A push button on the rear plate of a robot's base releases a brake, so that someone trapped can be freed. A finger must reach it at once, but a hand, a box or a wall must not press it by accident. The button screws into the plate with an M8 × 0.75 thread and tightens by a hexagon 11 mm across flats and 3 high; its tip stands 7.5 mm above the hexagon's underside. The guard goes round it, on the plate's outer face. The nearest screw head begins 23 mm from the button's axis. Splashes and knocks are normal there. One goes on each arm, 400 a year.

A cup round the button keeps hands, boxes and walls off it: its rim stands above the tip, and only a finger goes in. The bore is 22 mm, so that a large finger reaches the button at once: one 20 mm wide, with a round end, would go only about 5 mm into a 17 mm bore before it must squeeze, and the tip lies deeper than that. The rim is 18 mm high and the floor 1.5 mm thick, so the tip lies 9 mm down. A box's square corner reaches about 8 mm into the bore; under a 16 mm rim the tip would lie only 7 mm down, and the corner would press it. The bore leaves about 4.6 mm round the hexagon's corners for a tube spanner.

The guard needs no screws of its own. The floor has an 8.5 mm hole for the M8 thread, and the button's hexagon clamps it to the plate. The outside is 26 mm, which gives a 2 mm wall against knocks and stays 10 mm clear of the nearest screw head.

It is turned from 6061-T6 bar in plain steps and anodised black against splashes. The rim is chamfered inside and out, so it does not cut the finger.

CAD program (FreeCAD, mm):

```python
"""Button guard."""

import FreeCAD as App
import Part
from FreeCAD import Vector

LEAD = 0.5  # lead-in chamfer


def revolve_profile(profile):
    """Turns (radius, height) corners about z."""
    points = [Vector(r, 0, z) for r, z in profile]
    section = Part.Face(Part.makePolygon([*points, points[0]]))
    return section.revolve(Vector(0, 0, 0), Vector(0, 0, 1), 360)


def lathe(outside, inside):
    """The section of a turned piece: both lists run from the bottom up."""
    return [*outside, *inside[::-1]]


GUARD_D, GUARD_BORE, GUARD_HIGH, GUARD_FLOOR, GUARD_HOLE = 26, 22, 18, 1.5, 8.5  # the cup round the brake release, whose tip lies 9 under its rim: a finger 20 wide goes in, and a box's corner reaches only 8


def guard_profile():
    """It is clamped to the connector plate by the button's hexagon."""
    r, bore, hole = GUARD_D / 2, GUARD_BORE / 2, GUARD_HOLE / 2
    return [(r - LEAD, 0), (r, LEAD), (r, GUARD_HIGH - LEAD), (r - LEAD, GUARD_HIGH)], [(hole, 0), (hole, GUARD_FLOOR), (bore, GUARD_FLOOR), (bore, GUARD_HIGH - LEAD), (bore + LEAD, GUARD_HIGH)]


def make_guard():
    return revolve_profile(lathe(*guard_profile()))


result = make_guard()
Part.show(result)
```
